After a stator is wound, each of its twelve slots must be shut toward the rotor, and the two coils in it kept apart, since they may belong to different phases of a 400 V supply. Please design the piece that does both; 18,000 a year.

Measure from the shaft axis along the slot's centre plane. The slot's liner ends in two lips, 2.7 mm apart, each square to its neighbouring tooth, and these teeth lean 15° to either side. Along the tooth, a lip's upper face lies at 37.7 mm and the first wire at 38.4 mm. The coils' flanks keep 1.16 mm from the centre plane. The liner's floor is at 51.7 mm. The liner is 85.8 mm long and open at both ends. The winding may reach 150 °C, and is varnished afterwards.

The only way in is endwise, so the wedge has one constant section and is sawn from profile. PPS with 40% glass insulates, and stays stiff at 150 °C in so thin a section.

The section is a T. Its two wings are 0.6 mm thick and lean 15° to lie flat on the liner's lips, filling the 0.7 mm between lip and wire with 0.05 mm of play on each side. They span about 8.5 mm, so each laps its lip by nearly 3 mm, and no straight path is left from copper to iron.

The web is 1.2 mm thick in the 2.32 mm between the coils, which leaves 0.56 mm a side for uneven wires. It ends at 51.6 mm, just short of the liner's floor, and so parts the phases over the slot's full depth.

At 85.8 mm it is as long as the liner. Varnish fixes it.

The model, in CadQuery:

```python
"""Slot wedge."""

import math
import cadquery as cq

SHEET = 0.35
SHEETS = 228
STACK_L = SHEET * SHEETS
SLOTS = 12
TOOTH_W = 10.5
TOOTH_TIP = 37.4
SLOT_FLOOR = 52
SLOT_R = 0.6
LINER_T = 0.25
LINER_PLAY = 0.05
LINER_OUT = 3
WEDGE_T, WEDGE_WEB = 0.6, 1.2  # its wings and its web
LINING = LINER_PLAY + LINER_T


def polar(r, angle):
    return r * math.cos(math.radians(angle)), r * math.sin(math.radians(angle))


def turn(point, angle):
    """A point (x, y) turned about the axis."""
    c, s = polar(1, angle)
    return point[0] * c - point[1] * s, point[0] * s + point[1] * c


HALF_SLOT = 180 / SLOTS


def both_sides(side):
    return side + [(x, -y) for x, y in reversed(side)]


LINER_L = STACK_L + 2 * LINER_OUT


def wedge_corners():
    """A T in the slot on +x: its wings overlap the liner's lips, and its web parts the two phases."""
    under, tip, end = TOOTH_TIP + LINING + LINER_PLAY, TOOTH_W / 2 + SLOT_R, SLOT_FLOOR - LINING - 2 * LINER_PLAY
    cos, sin = polar(1, HALF_SLOT)
    root = (under + WEDGE_T - WEDGE_WEB / 2 * sin) / cos
    wing = [turn((along, tip), -HALF_SLOT) for along in (under, under + WEDGE_T)]
    return [(under / cos, 0), *both_sides([*wing, (root, -WEDGE_WEB / 2), (end, -WEDGE_WEB / 2)])]


wedge = cq.Workplane("XY").polyline(wedge_corners()).close().extrude(LINER_L)

# the tips of the wings
wedge = wedge.edges("|Z").filter(lambda e: abs(e.Center().y) > WEDGE_WEB).fillet(0.2)

# the root and the end of the web
wedge = wedge.edges("|Z").filter(lambda e: abs(abs(e.Center().y) - WEDGE_WEB / 2) < 0.01).fillet(0.4)

result = wedge
```
